We need 2,000 a year of the trough that holds the fire in a barrel-shaped charcoal grill. Take the middle of its open top as the datum. Rim angles lie on its two long edges; their upright flanges have inner faces 230 mm to each side. Sheet end walls, 1.2 mm thick, are rolled round a small outward flange at each end, whose root is 352 mm from the middle. A fire grate with 5 kg of charcoal rests on the flanks by three bars, at the middle and 280 mm to each side. The bars' tops are 155 mm down and reach 190 mm out, and they are 20 mm deep. Air must reach the coals from below, but embers must not fall out. Rain must drain through a weld nut with a 10.4 mm spigot. It should look like half a barrel.

Embers and air both want steep walls below the fire, so the section is three tangent arcs, 404, 194 and 404 mm in outside radius. It is 444 mm wide and 299 mm deep. Twelve slots, 70 x 3 mm, pierce the back flank 182 to 198 mm down. The sheet's own thickness covers all but 0.3 mm of each from above.

The material is 1.2 mm DC01, which forms well cold. A laser-cut blank with the 10.5 mm drain hole is pressed to the trough, hoops, ribs and end flanges, then trimmed, and the slots are pierced from the side.

Two hoops, 26 mm wide and 7 mm high, give the barrel look; they reach 229 mm from the middle and so pass inside the rim angles. Three ribs beside each, 4.5 mm deep, are pressed inward. All beads are tangent arcs with sloping flanks. Slots and fire bars keep to the plain sheet clear of them.

Beads right across the floor would hold rain: the ribs would be dams 4.5 mm high and the hoops gutters 7 mm deep, with water in the hoops, between the ribs and at both ends. So all beads end 60 mm to each side of the floor's middle line and run out over their last 41 mm. The wall falls at 18° or more there and the hoops' run-out rises at about 10°, so the hoops still fall at 8° or more and empty onto a floor that is plain from end to end.

CAD program (FreeCAD, mm):

```python
"""Bowl shell."""

from math import atan, copysign, cos, degrees, hypot, radians, sin
import FreeCAD as App
import Part
from FreeCAD import Vector

BOWL_L = 715  # over the chimes, which are the rolled rims of the end walls
SIDE_R, BOTTOM_R, SIDE_ANGLE = 404, 194, 30  # the three arcs of the shell's outside
SHEET_T = 1.2  # shell and end walls
HOOP_X, HOOP_W, HOOP_H = 124, 26, 7
RIBS, RIB_W, RIB_DEPTH = 3, 30, 4.5  # beside each hoop
FLOOR_ANGLE, RUN_OUT = 18, 12  # degrees from the floor's middle up to the beads' ends, 60 mm out, and from there to their full height
RUN_OUT_HEIGHTS = (1, 0.75, 0.5, 0.25, 0)  # parts of the full height; the flat steps between them keep within 0.1 mm of the arc
CHIME_R = 2.4
SEAM_INSET = 5.5  # from the chime's end to the root of the shell's flange, which it is rolled round
AIR_L, AIR_W, AIR_X = 70, 3, (-282, -55, 55, 282)  # air slots in the back flank, so narrow that the steep wall shuts them from above
AIR_DEPTHS = (182, 190, 198)  # from the bowl's edge: under the fire, and well above the ash
DRAIN_HOLE = 10.5
BOWL_HALF_W = SIDE_R - (SIDE_R - BOTTOM_R) * cos(radians(SIDE_ANGLE))
SHELL_L = BOWL_L - 2 * SEAM_INSET
AIR_SLOTS = [(x, -depth) for x in AIR_X for depth in AIR_DEPTHS]
X_AXIS = Vector(1, 0, 0)
SIDE_CENTRE = Vector(0, SIDE_R - BOWL_HALF_W, 0)  # of the front flank's upper arc
BOTTOM_CENTRE = Vector(0, 0, -(SIDE_R - BOTTOM_R) * sin(radians(SIDE_ANGLE)))


def bent_path(steps, heading, start):
    """Draw a path of straights and tangent bends from a start; return its edges and its end."""
    edges = []
    point, way = start, radians(heading)
    for step in steps:
        if isinstance(step, tuple):
            angle, radius = radians(step[0]), copysign(step[1], step[0])
            middle, end = [
                point + Vector(radius * (sin(way + a) - sin(way)), -radius * (cos(way + a) - cos(way)), 0)
                for a in (angle / 2, angle)
            ]
            edges.append(Part.Arc(point, middle, end).toShape())
            way += angle
        else:
            end = point + Vector(step * cos(way), step * sin(way), 0)
            edges.append(Part.LineSegment(point, end).toShape())
        point = end
    return edges, point


def bead(width, height, count=1):
    """Tangent arcs that leave a line to its left and come back to it, once for each bead."""
    if not height:  # run out: as many pieces, but straight
        return [width / 4, *[width / 2] * (2 * count - 1), width / 4]
    angle = 2 * degrees(atan(2 * height / width))
    radius = hypot(width / 2, height) ** 2 / (4 * abs(height))
    between = [(-2 * angle, radius), (2 * angle, radius)] * (count - 1)
    return [(angle, radius), *between, (-2 * angle, radius), (angle, radius)]


def shell_section(height=1):
    """The sheet along the shell's front edge: ribs pressed in, hoops and end flanges pressed out.

    The height is a part of the beads' full height.
    """
    plain = SHELL_L / 2 - HOOP_X - HOOP_W / 2 - RIBS * RIB_W
    half = [(-90, CHIME_R), plain, *bead(RIB_W, RIB_DEPTH * height, RIBS), *bead(HOOP_W, -HOOP_H * height)]
    outside = [*half, 2 * HOOP_X - HOOP_W, *reversed(half)]
    # The inside runs back from the far flange, one sheet thickness away
    inside = [
        (-step[0], step[1] - copysign(SHEET_T, step[0])) if isinstance(step, tuple) else step
        for step in reversed(outside)
    ]
    end_x, end_y = SHELL_L / 2 + CHIME_R, -BOWL_HALF_W - CHIME_R
    outside_start, inside_start = Vector(-end_x, end_y, 0), Vector(end_x + SHEET_T, end_y, 0)
    outside_edges, outside_end = bent_path(outside, 90, outside_start)
    # The way back starts upwards and turns left, over the far flange
    inside_edges, inside_end = bent_path(inside, 90, inside_start)
    far_end = Part.LineSegment(outside_end, inside_start).toShape()
    near_end = Part.LineSegment(inside_end, outside_start).toShape()
    return Part.Wire([*outside_edges, far_end, *inside_edges, near_end])


def floor_section(angle, height):
    """The same sheet on the bottom arc, at an angle up the front from the floor's middle."""
    up = Vector(0, sin(radians(angle)), cos(radians(angle)))
    lift = BOWL_HALF_W - BOTTOM_R
    section = shell_section(height)
    section.Placement = App.Placement(BOTTOM_CENTRE + up * lift, App.Rotation(X_AXIS, 90 - angle))
    return section


def air_slot(x, z):
    """A cutter for one slot, from the bowl's middle out through the back."""
    half_l, r = (AIR_L - AIR_W) / 2, AIR_W / 2
    top_left, top_right = Vector(x - half_l, 0, z + r), Vector(x + half_l, 0, z + r)
    low_left, low_right = Vector(x - half_l, 0, z - r), Vector(x + half_l, 0, z - r)
    outline = Part.Wire([
        Part.LineSegment(top_left, top_right).toShape(),
        Part.Arc(top_right, Vector(x + half_l + r, 0, z), low_right).toShape(),
        Part.LineSegment(low_right, low_left).toShape(),
        Part.Arc(low_left, Vector(x - half_l - r, 0, z), top_left).toShape(),
    ])
    return Part.Face(outline).extrude(Vector(0, BOWL_HALF_W, 0))


pierced = True

# A drum's body is rolled and beaded; this half is pressed
edge = shell_section()
upper_flank = edge.revolve(SIDE_CENTRE, X_AXIS, SIDE_ANGLE)
lower_flank = floor_section(90 - SIDE_ANGLE, 1).revolve(
    BOTTOM_CENTRE, X_AXIS, 90 - SIDE_ANGLE - FLOOR_ANGLE - RUN_OUT
)
# The beads run out above the floor, so that rain reaches the drain
run_out = Part.makeLoft(
    [floor_section(FLOOR_ANGLE + RUN_OUT * height, height) for height in RUN_OUT_HEIGHTS], False, True
)
side = Part.makeCompound([Part.Face(edge), upper_flank, lower_flank, run_out])
floor = floor_section(FLOOR_ANGLE, 0).revolve(BOTTOM_CENTRE, X_AXIS, 2 * FLOOR_ANGLE)
# These are open skins, closed only once they are sewn together
skin = Part.makeCompound([*side.Faces, *side.mirror(Vector(0, 0, 0), Vector(0, 1, 0)).Faces, *floor.Faces])
skin.sewShape(1e-5)
shell = Part.makeSolid(skin.Shells[0]).removeSplitter()
if pierced:
    air_slots = [air_slot(x, z) for x, z in AIR_SLOTS]
    drain = Part.makeCylinder(DRAIN_HOLE / 2, SIDE_R, Vector(0, 0, 0), Vector(0, 0, -1))
    shell = shell.cut([*air_slots, drain])

result = shell
Part.show(result)
```
